- Function: the swivel pin that holds a robot vacuum's front caster to its chassis.
- Datum: the plane where the caster fork's top meets the chassis.
- Above it: a plastic chassis boss, 9.5 mm high and 7 mm across at its top, with a 3.2 mm through hole in which the stem turns.
- Below it: the plastic fork, with a blind hole 2.92 mm wide and 5.6 mm deep. The stem must stay fast in it for life.
- It goes in from above, and must keep the fork from falling out when the robot is lifted.
- Load: 72 N at the roller, 5 mm off the axis, so 0.36 N m of bending.
- Dry rooms, some damp after mopping.
- Quantity: 60,000 a year.

A headed pin does the job: the head rests over the boss and the shank turns in it. The shank is 15 mm long: 9.5 mm for the boss, 0.2 mm of end play so the fork swivels freely, and 5.3 mm in the fork, which leaves 0.3 mm at the bottom of the hole.

At 3 mm diameter the bending stress is 360/2.65 = 136 MPa, and where the knurl's hollows leave 2.9 mm it is at most 360/2.39 = 151 MPa, both well within headed low-carbon steel. The head is 5.6 mm across and 1.4 mm thick, and stays within the 7 mm boss.

Turning it from 5.6 mm bar would cut about two thirds of the steel to chips. Cold heading forms it in one blow from wire, and flat dies then roll the knurl, whose ridges rise out of the 3 mm shank. The end in the fork has a 0.3 mm chamfer to start it. Above that, a diamond knurl grips the plastic for life: a smooth end would hold only by its 0.08 mm of press, which slackens as the plastic creeps. The knurl is 4.5 mm long, from the chamfer up, and 3.1 mm across its crests after plating, so it passes the boss's 3.2 mm hole and ends 0.5 mm below the boss. The crests press 0.09 mm into the wall of the fork's hole, and the hollows between them are 0.1 mm deep. Its crossed ridges hold against the fork's pull as well as against turning; a straight knurl could slide out along its own grooves. Zinc plating keeps off rust from damp floors.

The model, in FreeCAD:

```python
"""Caster stem. z points up from the underside of the head, which is 9.7 mm above the datum."""

import FreeCAD as App
import Part
from FreeCAD import Vector

LEAD_IN = 0.3
STEM = 3
STEM_L = 15
STEM_HEAD = (5.6, 1.4)
KNURL, KNURL_L, KNURL_DEPTH = 3.1, 4.5, 0.1  # across its crests after plating, length, and depth of its hollows
HOLLOW, ROW, ROWS, AROUND = 0.42, 0.4, 10, 12  # side of a hollow, step from row to row, rows, and hollows in each row
KNURL_TOP = LEAD_IN - STEM_L + KNURL_L  # 0.5 below the datum
STEM_SIDE = [(0, -STEM_L), (KNURL / 2 - LEAD_IN, -STEM_L), (KNURL / 2, LEAD_IN - STEM_L), (KNURL / 2, KNURL_TOP), (STEM / 2, KNURL_TOP), (STEM / 2, 0), (STEM_HEAD[0] / 2, 0), (STEM_HEAD[0] / 2, STEM_HEAD[1] - 0.4), (STEM_HEAD[0] / 2 - 0.4, STEM_HEAD[1]), (0, STEM_HEAD[1])]
side = STEM_SIDE

profile = Part.Face(Part.makePolygon([Vector(x, 0, z) for x, z in side + side[:1]]))
piece = profile.revolve(Vector(0, 0, 0), Vector(0, 0, 1), 360)

# Staggered diamond hollows leave the knurl's crossed ridges between them
first = KNURL_TOP - KNURL_L / 2 - ROW * (ROWS - 1) / 2
hollow = Part.makeBox(2 * KNURL_DEPTH, HOLLOW, HOLLOW, Vector(-KNURL_DEPTH, -HOLLOW / 2, -HOLLOW / 2))
hollow.rotate(Vector(0, 0, 0), Vector(1, 0, 0), 45)
hollows = []
for k in range(ROWS):
    placed = hollow.translated(Vector(KNURL / 2, 0, first + ROW * k))
    for n in range(AROUND):
        hollows.append(placed.rotated(Vector(0, 0, 0), Vector(0, 0, 1), 360 / AROUND * (n + k / 2 + 0.25)))
piece = piece.cut(hollows)

result = piece
Part.show(result)
```
